- Outer half of a telescopic strut that props up a toy loader's boom and looks like a hydraulic cylinder. Two per loader, 200,000 a year; one kind must serve left and right.
- Datum: the rear pivot, with distances along the strut in millimetres.
- Rear pivot: two 3.75 mm studs face each other, ends 1.3 apart, between lugs 4.1 apart. One lug can spring.
- Rod: 6 wide, 4.5 thick. Its tail slides from 10 to 36.8 from the datum. Two prongs each carry a tooth 1.6 from the tail, with crests 4.03 off the axis when free; they can bend inward by 0.9. Tooth flanks are 36 degrees toward the datum and 52 away from it.
- Must carry 12 N of push, at steps of 1.5 mm or finer over the upper three quarters of the travel, yet give way to a child's hand.
- Prongs should rest unbent near the shortest length.
- Works in sand and water.

A bore this long would normally want a core pin and a slide. I form it instead as half shells, cored from one side and then the other, so a plain two-plate mould makes the piece in ABS. The bore is 6.25 by 4.75 mm, which gives the rod 0.25 mm of play.

The longest stretch lies open on one side, and that side's core also cuts a rack into each side wall. Nineteen notches, 0.45 mm deep and about 1.15 mm apart, keep the prongs pressed and carry the load. Three notches at the short end are 0.9 mm deep, so the prongs relax there.

The barrel ends 60 mm from the pivot, which leaves 23 mm of rod inside at full stretch. A collar and a wider mouth give the look of a cylinder.

The eye is a 3.6 mm tang with a closed 4 mm hole. A groove across each face leads the studs in over a barb of 0.3 mm a side. The shape is symmetrical, so it fits either side.

The model, in FreeCAD:

```python
"""Lift barrel."""

import FreeCAD as App
import Part
from FreeCAD import Vector
from math import atan2, cos, degrees, dist, radians, sin, tan


def polar(r, angle, at=(0, 0)):
    return at[0] + r * cos(radians(angle)), at[1] + r * sin(radians(angle))


def bearing(a, b):
    return degrees(atan2(b[1] - a[1], b[0] - a[0]))


PLAY = 0.25
BORE = 4
STUD = BORE - PLAY
BARREL_GAP = 0.65
BARREL_BARB = 0.3
BOOM_AT, BARREL_AT, ROD_AT = (0, 77), (-10.5, 57), (-84.5, 69.5)
LIFT = 60
LOWERED = -13  # the boom's lowest and LIFT its highest angle, in degrees


def strut(lift):
    return dist(BARREL_AT, polar(dist(BOOM_AT, ROD_AT), bearing(BOOM_AT, ROD_AT) - lift, BOOM_AT))


BARREL_R, BARREL_FLAT, MOUTH_R, EYE_D = 5, 2.3, 5.5, 7.6
BARREL_START, BARREL_FLOOR, WINDOW, COLLAR, MOUTH = 8, 9.7, 46, 51, (55, 60)
ROD_W = 6
ROD_CORE = 4.5
TANG_T = 3.6
ROD_TAIL = BARREL_FLOOR + 0.25 - strut(LOWERED)
CATCH_AT, CATCH_H, CATCH_PRESS, CATCH_FLAT = ROD_TAIL + 1.6, 0.45, 0.45, 0.1
CATCH_DOWN, CATCH_UP = 36, 52  # flanks; pushing the rod in spreads its prongs, so the one that lowers is the flatter
CLICKS, BORE_Y, BORE_Z = 19, (ROD_W + PLAY) / 2, (ROD_CORE + PLAY) / 2
RACK_FIRST = strut(0) + (CATCH_H + CATCH_PRESS) / tan(radians(CATCH_UP)) + CATCH_H / tan(radians(CATCH_DOWN)) + 2 * CATCH_FLAT
RACK = [*((strut(0) + k * (strut(LOWERED) - strut(0)), CATCH_H + CATCH_PRESS) for k in (1.05, 0.525, 0)),
        *((RACK_FIRST + n * (strut(LIFT) - RACK_FIRST) / (CLICKS - 1), CATCH_H) for n in range(CLICKS))]  # strut's length, depth


def prism(corners, way):
    """A closed polygon, extruded along a vector."""
    return Part.Face(Part.makePolygon([*corners, corners[0]])).extrude(way)


def pocket(x0, x1, y0, y1, floor, rim, z=0):
    """A cored recess in plan view, from its floor out to rim, with 1 degree of draft; the rectangle is its size at z."""
    way = 1 if rim > floor else -1
    sections = []
    for h in (floor, rim):
        d = way * h * tan(radians(1))
        corners = [(x0 - d, y0 - d), (x1 + d, y0 - d), (x1 + d, y1 + d), (x0 - d, y1 + d), (x0 - d, y0 - d)]
        sections.append(Part.makePolygon([Vector(x, y, z + h) for x, y in corners]))
    return Part.makeLoft(sections, True, True)


def catch(x, crest, height):
    """The corners of the tooth on a prong of the rod, or of a notch for it, with its crest at (x, crest)."""
    flat, (down, up) = CATCH_FLAT / 2, (height / tan(radians(flank)) for flank in (CATCH_DOWN, CATCH_UP))
    return [(x - flat - down, crest - height), (x - flat, crest), (x + flat, crest), (x + flat + up, crest - height)]


def barrel_cores(way):
    """The bore is half shells in turn, cored from the inner side (-1) and from the outer (1)."""
    spans = {-1: [(BARREL_FLOOR, WINDOW), (COLLAR, MOUTH[0])], 1: [(WINDOW, COLLAR), (MOUTH[0], MOUTH[1] + 1)]}
    cores = [pocket(x0, x1, -BORE_Y, BORE_Y, -way * BORE_Z, way * 8) for x0, x1 in spans[way]]
    if way < 0:  # the racks that hold the boom up
        notches = [p for length, depth in RACK for p in catch(length + CATCH_AT, BORE_Y + depth, depth - 0.02)]
        corners = [*notches, (notches[-1][0], 1), (notches[0][0], 1)]
        rack = prism([Vector(x, y, BORE_Z) for x, y in corners], Vector(0, 8 * tan(radians(1)), -8))
        cores += [rack, rack.mirror(Vector(0, 0, 0), Vector(0, 1, 0))]
    return cores


def eye_cores(width, rim, crest):
    """The hole of a strut's eye, and a groove across each face, square to the load, whose floor runs from rim to crest"""
    floor = [(-BARREL_R, 3), (-BARREL_R, rim - 0.05), (-EYE_D / 2, rim), (-BORE / 2 - 0.1, crest)]
    outline = floor + [(-y, z) for y, z in floor[::-1]]
    groove = prism([Vector(-width / 2, y, z) for y, z in outline], Vector(width, 0, 0))
    hole = Part.makeCylinder(BORE / 2, 6, Vector(0, 0, -3))
    return groove.multiFuse([groove.mirror(Vector(0, 0, 0), Vector(0, 0, 1)), hole])


def make_lift_barrel():
    side = [(2.6, 0.3 - BARREL_R), (BARREL_R - 0.1, -BARREL_FLAT), (BARREL_R, 0), (BARREL_R - 0.1, BARREL_FLAT), (2.6, BARREL_R - 0.3)]
    # Flat-sided body with a ribbed collar and a half-round mouth; its long stretch is open at -Z, the side toward the loader's middle
    outline = side + [(-y, z) for y, z in side[::-1]]
    barrel = prism([Vector(BARREL_START, y, z) for y, z in outline], Vector(MOUTH[0] - BARREL_START, 0, 0))
    rib = Part.makeBox(1.2, 2 * (BARREL_R - 0.3), 2.6, Vector(COLLAR + 1.4, 0.3 - BARREL_R, 1.5))
    mouth = Part.makeCylinder(MOUTH_R, MOUTH[1] - MOUTH[0], Vector(MOUTH[0], 0, 0), Vector(1, 0, 0))
    barrel = barrel.fuse(rib).fuse(mouth).removeSplitter()
    cores = [
        pocket(BARREL_START - 1, WINDOW, -7, 7, -BARREL_FLAT, -8),
        pocket(MOUTH[0], MOUTH[1] + 1, -7, 7, 0.5, 8),
        pocket(MOUTH[1], MOUTH[1] + 2, -7, 7, 1, -8, z=0.5),
    ]
    for core in cores + barrel_cores(-1) + barrel_cores(1):
        barrel = barrel.cut(core)
    # Tang with a closed eye
    top, bottom = Vector(0, EYE_D / 2, -TANG_T / 2), Vector(0, -EYE_D / 2, -TANG_T / 2)
    eye = Part.Arc(top, Vector(-EYE_D / 2, 0, -TANG_T / 2), bottom).toShape()
    root = Part.makePolygon([
        bottom,
        Vector(BARREL_START + 0.5, -4.4, -TANG_T / 2),
        Vector(BARREL_START + 0.5, 4.4, -TANG_T / 2),
        top,
    ])
    tang = Part.Face(Part.Wire([eye, *root.Edges])).extrude(Vector(0, 0, TANG_T))
    barrel = barrel.fuse(tang).removeSplitter()
    return barrel.cut(eye_cores(STUD + 0.15, BARREL_GAP - 0.1, BARREL_GAP + BARREL_BARB)).removeSplitter()


result = make_lift_barrel()
Part.show(result)
```
